- Carries the rear shaft bearing of a servo motor and joins the motor's frame to the brake housing behind it. 20,000 a year.
- Datum: axis and front joint face; distances run backward. The rear joint face is at 28.5 mm. Angles run anticlockwise, seen from the front, from the side with the motor's receptacles.
- Both neighbours have 122 mm bores as seats, with 5.5 mm or more of depth, and bodies 130 mm square with hollow corners. Both joints must keep water out.
- Bearing 20 x 47 x 14 mm, from 1.5 mm ahead of the datum to 12.5 mm behind it. It slides axially on a wave spring 2.2 mm high, 90 N. Radial load 732 N.
- M5 screws pass through on a 136 mm circle at 60, 120, 150, 240, 300 and 330°. 6 mm dowels: front 210°, rear 30°.
- Winding links reach 9.7 mm back, at radii of 40 to 56 mm.
- Brake screw heads start at 19.5 mm, radius 49.5 mm; a 20 mm shaft passes through.

Two spigots, a bearing boss and a web between them make a shape that two die halves can form, so this is an A380 die casting, turned on both sides.

The web has to fit between the winding links and the brake's screw heads. It lies from 14.5 to 17.5 mm, so it clears the heads by 2 mm. Six ribs, 4.1 mm thick at the web and 3.2 mm at their highest point by the boss, stiffen it on the winding side. They stay below 11.5 mm under the links and rise only near the boss.

The boss is 55 mm across, with a 47.01 mm bore that lets the outer ring slide. The wave spring rests on a ledge round a 34 mm hole, through which the shaft passes.

Each spigot is 121.93 mm, 0.07 mm under its seat, with a groove 2 mm wide for a 1.5 mm O-ring. Blind cores thin the solid metal about the screws, and the long outer faces have 0.7° of draft.

The part in CadQuery (millimetres):

```python
"""Rear bracket.

z = 0 is the front joint face and +z points forward, so the brief's distances are negative here; +x points to the receptacles' side.
Only FRAME_AT, BRACKET_AT, REAR_BEARING_AT and REAR_BEARING_END count from the motor's flange face.
"""

import math
import cadquery as cq

FLANGE_T = 12
COLLAR_L = 5
FRAME_L = 81.5
BRACKET_L = 28.5
FRAME_AT = -FLANGE_T - COLLAR_L
BRACKET_AT = FRAME_AT - FRAME_L
STOCK = 0.5  # on machined faces
BODY_DRAFT = 0.7  # on the long outer faces
CORE_DRAFT = 3
ROOT_R = 0.8
EAR_CORE_PCD, EAR_CORES = 129.5, ((19.5, 4, 13.5), (25.2, 3.6, 12.5), (35.5, 3.8, 12.5))  # they thin the ears: angle from a side's middle, across, deep
SQUARE = 130
HALF = SQUARE / 2
HOLLOW_AT, HOLLOW_R = 42, 12.5  # the four hollow corners
CROWN, CROWN_FROM, CROWN_R = 1.5, 21, 200  # the label face and its opposite fall away toward their edges
EDGE_R = 1.2
TIE_PCD = 136
TIE_ANGLES = (60, 150, 240, 330)  # long screws from the brake housing into the frame
POCKET_ANGLES = (120, 300)  # screws that keep the rear bracket on while the brake is off
DOWEL_ANGLE, MIDDLE_DOWEL_ANGLE = 30, 210  # the middle one lies between frame and rear bracket
DOWEL_D, DOWEL_L = 6, 12  # ISO 2338
REAM_OFF = 0.02  # a dowel's holes are reamed so much under and over
CLEAR = {3: 3.4, 4: 4.5, 5: 5.5}
COUNTERSINK = 0.3
DRILL_POINT = 140
SPIGOT_L, SPIGOT_PLAY, SPIGOT_WALL = 5, 0.07, 2.6
LEAD_IN = 0.6
GROOVE_DEPTH = 1.2
GROOVE_W = 2
GROOVE_FROM = 1.5
SEAT_D = 122
RIBS = 6
RIB_T = 3
REAR_BEARING = (20, 47, 14, 7.9, 8)  # 6204
REAR_BEARING_AT = -97
REAR_BEARING_END = REAR_BEARING_AT - REAR_BEARING[2]
BEARING_PLAY = 0.01
WAVE_H = 2.2
REAR_WEB_AT, REAR_WEB, REAR_BOSS_D, REAR_HOLE_D = -14.5, 3, 55, 34


def polar(r, angle):
    return r * math.cos(math.radians(angle)), r * math.sin(math.radians(angle))


def pattern(pcd, angles):
    return [polar(pcd / 2, a) for a in angles]


def evenly(count, first=0):
    return [first + k * 360 / count for k in range(count)]


def lean(height, angle=CORE_DRAFT):
    return abs(height) * math.tan(math.radians(angle))


def outline(points):
    """A sketch through corners (x, y) or (x, y, radius)."""
    sketch = cq.Sketch().polygon([p[:2] for p in (*points, points[0])])
    for x, y, radius in [p for p in points if len(p) > 2]:
        sketch = sketch.reset().vertices(cq.selectors.NearestToPointSelector((x, y, 0))).fillet(radius)
    return sketch.reset()


def turned(*points):
    """A half section (r, z) revolved about z."""
    return cq.Workplane("XZ").placeSketch(outline(points)).revolve(360, (0, 0, 0), (0, 1, 0))


def core_pins(d, start, end, points):
    """Round cores from z = start to z = end, narrowing by the draft."""
    way = cq.Vector(0, 0, 1 if end > start else -1)
    return [cq.Solid.makeCone(d / 2, d / 2 - lean(end - start), abs(end - start), cq.Vector(x, y, start), way) for x, y in points]


def ear_cores(angle):
    return pattern(EAR_CORE_PCD, evenly(4, angle) + evenly(4, -angle))


def stepped_hole(d, depth, drill, drilled):
    """A countersunk hole from z = 0 down: d across to depth, then the drill with its point."""
    point = drill / 2 / math.tan(math.radians(DRILL_POINT / 2))
    return turned((0, 0), (d / 2 + COUNTERSINK, 0), (d / 2, -COUNTERSINK), (d / 2, -depth), (drill / 2, -depth), (drill / 2, -drilled), (0, -drilled - point))


def dowel_hole(d, length, tight):
    depth = length / 2 + (0 if tight else 0.5)
    return stepped_hole(d + (-REAM_OFF if tight else REAM_OFF), depth, d - 0.2, depth + 0.6)


def spigot(seat, face, way):
    """The turned contour of a spigot that stands on z = face, from its tip to its root."""
    r, tip = (seat - SPIGOT_PLAY) / 2, face + way * SPIGOT_L
    return [(r - SPIGOT_WALL - 1.5, tip), (r - LEAD_IN, tip), (r, tip - way * LEAD_IN), (r, face)]


def spigot_stock(seat, face, way, stock=2):
    """All that the lathe takes from the joint face, the spigot and its O-ring groove."""
    contour, floor = spigot(seat, face, way), seat / 2 - GROOVE_DEPTH
    r, near, far = contour[-1][0], face + way * GROOVE_FROM, face + way * (GROOVE_FROM + GROOVE_W)
    over = contour[0][1] + way * stock
    return turned(*contour[:-1], (r, far), (floor, far), (floor, near), (r, near), (r, face), (SQUARE, face), (SQUARE, over), (contour[0][0], over))


def mouth(d, z, way=-1, size=LEAD_IN):
    """The lead-in of a bore that starts at z and runs along way."""
    return [(d / 2 + size, z), (d / 2, z + way * size)]


def body_corners():
    quarter = [(HALF, HOLLOW_AT, EDGE_R), (HOLLOW_AT, HOLLOW_AT, HOLLOW_R), (HOLLOW_AT, HALF - CROWN, EDGE_R), (CROWN_FROM, HALF, CROWN_R)]
    half = quarter + [(-x, y, r) for x, y, r in reversed(quarter)]
    return half + [(-x, -y, r) for x, y, r in half]


def ribs(envelope, start, end):
    """Radial ribs that rise from z = start toward end, within a revolved envelope."""
    rib = (
        cq.Workplane("XY", origin=(HALF / 2 + 10, 0, start))
        .rect(HALF - 20, RIB_T + 2 * lean(end - start, 2))
        .extrude(end - start, taper=2)
    )
    star = rib
    for angle in evenly(RIBS)[1:]:
        star = star.union(rib.rotate((0, 0, 0), (0, 0, 1), angle))
    return star.intersect(envelope)


SPIGOT_CAST = STOCK + SPIGOT_L
FRAME_HOLE_ANGLES = (*TIE_ANGLES, *POCKET_ANGLES, DOWEL_ANGLE, MIDDLE_DOWEL_ANGLE)
REAR_BOSS_TOP = REAR_BEARING_AT - BRACKET_AT
WAVE_SEAT = REAR_BEARING_END - WAVE_H - BRACKET_AT
REAR_BEARING_R = (REAR_BEARING[1] + BEARING_PLAY) / 2
REAR_BORE = [(REAR_BOSS_D / 2 + 1.5, REAR_BOSS_TOP), *mouth(2 * REAR_BEARING_R, REAR_BOSS_TOP), (REAR_BEARING_R, WAVE_SEAT), (REAR_HOLE_D / 2 - 1, WAVE_SEAT)]
REAR_WAIST = REAR_WEB_AT - REAR_WEB / 2


def rear_casting():
    seat, back, under = SEAT_D / 2, -BRACKET_L - STOCK, REAR_WEB_AT - REAR_WEB
    inner, bore, top = seat - SPIGOT_WALL, REAR_BEARING_R - STOCK, REAR_BOSS_TOP + STOCK
    casting = (
        cq.Workplane(cq.Plane((0, 0, STOCK), (1, 0, 0), (0, 0, -1)))
        .placeSketch(outline(body_corners()))
        .extrude(STOCK - back, taper=BODY_DRAFT)
        .cut(cq.Workplane("XY").circle(seat - 1).extrude(SQUARE / 2, both=True))
    )
    casting = casting.union(turned(
        (REAR_HOLE_D / 2, REAR_WAIST), (REAR_HOLE_D / 2 + 0.1, WAVE_SEAT + STOCK), (bore - 0.5, WAVE_SEAT + STOCK, ROOT_R), (bore + 0.2, top),
        (REAR_BOSS_D / 2, top), (REAR_BOSS_D / 2 + 0.7, REAR_WEB_AT, 2), (inner - 0.55, REAR_WEB_AT, ROOT_R), (inner, SPIGOT_CAST),
        (seat + STOCK, SPIGOT_CAST), (seat + STOCK + 0.2, STOCK, ROOT_R), (HALF - 2, STOCK), (HALF - 2, back), (seat + STOCK + 0.2, back, ROOT_R), (seat + STOCK, back - SPIGOT_L),
        (inner, back - SPIGOT_L), (inner - 0.55, under, ROOT_R), (REAR_HOLE_D / 2 + 0.1, under)))
    low = REAR_WEB_AT + 3
    envelope = turned((bore + 2, REAR_WEB_AT - 1), (seat - 1, REAR_WEB_AT - 1), (seat - 1, low), (REAR_BOSS_D / 2 + 11, low), (bore + 2, 0))
    casting = casting.union(ribs(envelope, REAR_WEB_AT - 1, 1))
    holes = pattern(TIE_PCD, FRAME_HOLE_ANGLES)
    pins = core_pins(4.6, STOCK, STOCK - 14, holes) + core_pins(4.6, back, back + 14, holes)
    for angle, d, depth in EAR_CORES:  # they thin the ears
        pins += core_pins(d, STOCK, STOCK - depth, ear_cores(angle))
        pins += core_pins(d, back, back + depth, ear_cores(angle))
    return casting.cut(cq.Workplane(obj=cq.Compound.makeCompound(pins)))


def make_rear_bracket():
    (front_dowel,) = pattern(TIE_PCD, (MIDDLE_DOWEL_ANGLE,))
    (rear_dowel,) = pattern(TIE_PCD, (DOWEL_ANGLE,))
    return (
        rear_casting()
        .cut(spigot_stock(SEAT_D, 0, 1))
        .cut(spigot_stock(SEAT_D, -BRACKET_L, -1))
        .cut(turned((0, REAR_BOSS_TOP + 1), (REAR_BORE[0][0], REAR_BOSS_TOP + 1), *REAR_BORE, (0, WAVE_SEAT)))
        .cut(cq.Workplane("XY").pushPoints(pattern(TIE_PCD, TIE_ANGLES + POCKET_ANGLES)).circle(CLEAR[5] / 2).extrude(-BRACKET_L - 1))
        .cut(dowel_hole(DOWEL_D, DOWEL_L, False).translate((*front_dowel, 0)))
        .cut(dowel_hole(DOWEL_D, DOWEL_L, True).rotate((0, 0, 0), (1, 0, 0), 180).translate((*rear_dowel, -BRACKET_L)))
    )


result = make_rear_bracket()
```
